- Carries a robot's charging contacts and, above them, its depth camera.
- Datum: robot's centre line at floor level, x forward.
- Below: base plate, top at z = 91.35, with M4 threads at (200, ±35).
- Contact block: 104 wide and 50 high, its back on a plane at x = 226, centred at z = 128. It takes 3.5 mm tapping screws at y = ±41. Its terminals and screws fill the middle 58 × 32 mm and need leads from behind.
- Camera: underside at z = 175.5, two M3 threads at (213, ±22), screwed from below.
- Load: if the robot drives on against its dock at rated torque, 160 N pushes back at z = 128.
- Dry, indoors. One per robot, 3,000 a year.

Three faces at right angles are wanted: a foot, an upright and a shelf. One strip of 3.04 mm S235, bent twice, gives all three and fixes the camera's height over the contacts.

The strip is 104 mm wide, so the block's rim is backed over its whole width. A 64 × 38 mm window lets the leads out and leaves two 20 mm legs. In them, 160 N acting 19 mm above the window's lower edge gives 3.0 N m, and 40 mm of sheet there has 62 mm³, so the stress is 49 MPa. At the foot's screws 5.9 N m meets 95 mm of sheet, which gives 40 MPa.

The foot points backward, under the robot, where its two screws can be driven from above before the deck goes on. The shelf is only 21 mm deep, enough for the camera's two screws, whose heads sit beneath it. All holes are plain clearance holes, since the threads are in the neighbours.

The model, in OpenSCAD:

```openscad
// Nose bracket.

$fn = 96;
eps = 0.01;

SIDES = [1, -1];

SHEET = 3.04;
HEAVY = 6.35;
CLEAR_3 = 3.4;  // ISO 273 clearance holes
CLEAR_4 = 4.5;
PAD_Z = 128;
BLOCK_W = 104;
CAMERA_Z = 188;
CAMERA_H = 25;
BLOCK_BOSS_Y = 41;
CHASSIS_Z = 85;
CHASSIS_TOP = CHASSIS_Z + HEAVY;
BRACKET_X = 226;
FOOT_X = 192;
CORNER_R = 3;
NOSE_FEET = both_sides(200, 35);
CAMERA_SCREWS = both_sides(213, 22);

top = CAMERA_Z - CAMERA_H / 2;
lip_x = CAMERA_SCREWS[0][0] - 8;

function both_sides(x, y) = [for (side = SIDES) [x, side * y]];

// One face of the folded sheet in (x, z), closed off at x0; r is its bend radius.
module bend_outline(r, x0) {
    z0 = CHASSIS_TOP + 2 * SHEET;
    z1 = top - 2 * SHEET;
    hull() {
        for (z = [z0, z1])
            translate([BRACKET_X - 2 * SHEET, z]) circle(r);
        translate([x0, z0 - r]) square([1, z1 - z0 + 2 * r]);
    }
}

// The sheet's outline from above, with its free corners at x0 rounded.
module plan(x0) {
    hull() {
        for (side = SIDES)
            translate([x0 + CORNER_R, side * (BLOCK_W / 2 - CORNER_R)]) circle(CORNER_R);
        translate([BRACKET_X, -BLOCK_W / 2]) square([1, BLOCK_W]);
    }
}

// A strip of sheet bent into a foot, a web and a shorter lip, with an inner radius of SHEET.
module folded() {
    intersection() {
        rotate([90, 0, 0])
            linear_extrude(BLOCK_W + 2, center = true)
                difference() {
                    bend_outline(2 * SHEET, FOOT_X - 1);
                    bend_outline(SHEET, FOOT_X - 2);
                }
        union() {
            translate([0, 0, CHASSIS_TOP - 1])
                linear_extrude(PAD_Z - CHASSIS_TOP + 1) plan(FOOT_X);
            translate([0, 0, CHASSIS_TOP - 1])
                linear_extrude(top - CHASSIS_TOP + 2) plan(lip_x);
        }
    }
}

// Upright holes through points (x, y).
module holes(points, d, z0 = -50, z1 = 1000) {
    for (p = points)
        translate([p[0], p[1], z0]) cylinder(d = d, h = z1 - z0);
}

difference() {
    folded();

    translate([BRACKET_X - SHEET - eps, 0, PAD_Z])
        rotate([90, 0, 90])
            linear_extrude(SHEET + 2 * eps) {
                offset(r = 6) square([64 - 2 * 6, 38 - 2 * 6], center = true);
                for (side = SIDES)
                    translate([side * BLOCK_BOSS_Y, 0]) circle(1.9);
            }

    holes(NOSE_FEET, CLEAR_4, z1 = PAD_Z);
    holes(CAMERA_SCREWS, CLEAR_3, PAD_Z);
}
```
